- Needed: 16,000,000 a year, eight to each network jack.
- Job: join one solid insulated wire to a circuit board without stripping it. A punch tool drives the wire down into the part.
- Datum (mm): board top z=0, part's centre x=0.
- Wire: copper 0.51 to 0.64, insulation 0.9 to 1.1. It comes to rest on a plastic floor at z=7.0, so its centre lies at about z=7.5.
- Board: 1.2 thick, with a plated slot 1.9 x 0.8 on the datum for soldering.
- Plastic pocket round the upper part: 3.4 wide, 0.7 thick, closed at z=10.4.
- Neighbouring terminals stand at 4.0 pitch.
- Tool's blow: up to 150 N downward, shared with the plastic round it.
- Current: 1.5 A, through a joint that must stay tight for years indoors.

The joint depends on two tines that keep pressing on the copper, so I use phosphor bronze, 0.5 thick, stamped in a progressive die and plated with tin over nickel.

The slit is 0.4 wide: 0.11 less than the thinnest copper, so its edges cut the insulation and bite. It is not much narrower than the strip is thick, which the slit punch can bear. A V 1.6 wide at the top takes the 1.1 insulation with room to spare. The slit runs down to z = 5.0, well below the resting wire, and ends in a round-ended relief 0.7 wide that leaves no sharp corner to crack.

The fork is 3.2 wide, which gives tines of 1.4 and 0.1 of play a side in the pocket. It is 10.2 high, 0.2 short of the pocket's end.

Below, shoulders rest on the board and take their share of the blow. The 1.5 wide tail passes through the slot and stands out 0.6 for solder; its 0.75 mm² carries 2 A/mm².

The model, in CadQuery:

```python
"""IDC terminal. A fork with a V entry, a slit that cuts the insulation, and a relief at its root. Origin: between its shoulders, on one face of the strip. It is drawn lying flat: Y here is the brief's z, and Z is the strip's thickness."""

import cadquery as cq

FORK_T, FORK_W, FORK_H, FORK_R, TAIL_W, TAIL_L = 0.5, 3.2, 10.2, 0.25, 1.5, 1.8
SLIT_W, VEE_W, VEE_H, RELIEF_W, RELIEF_L, RELIEF_Z = 0.4, 1.6, 1.2, 0.7, 1.6, 4.2


def mirrored(*half):
    """The corners of a symmetric outline, from those of its right half."""
    return [*half, *[(-x, y) for x, y in reversed(half)]]


FORK = mirrored((TAIL_W / 2, -TAIL_L), (TAIL_W / 2, 0), (FORK_W / 2, 0), (FORK_W / 2, FORK_H),
                (VEE_W / 2, FORK_H), (SLIT_W / 4, FORK_H - VEE_H))

slit = (
    cq.Workplane("XY", origin=(0, RELIEF_Z, 0))
    .rect(SLIT_W, FORK_H, centered=(True, False))
    .extrude(FORK_T)
)
relief = (
    cq.Workplane("XY", origin=(0, RELIEF_Z, 0))
    .slot2D(RELIEF_L, RELIEF_W, 90)
    .extrude(FORK_T)
)

terminal = (
    cq.Workplane("XY")
    .polyline(FORK)
    .close()
    .extrude(FORK_T)
    .edges("|Z")
    .edges("<Y or >Y or <X or >X")
    .fillet(FORK_R)
    .cut(slit)
    .cut(relief)
)

result = terminal
```
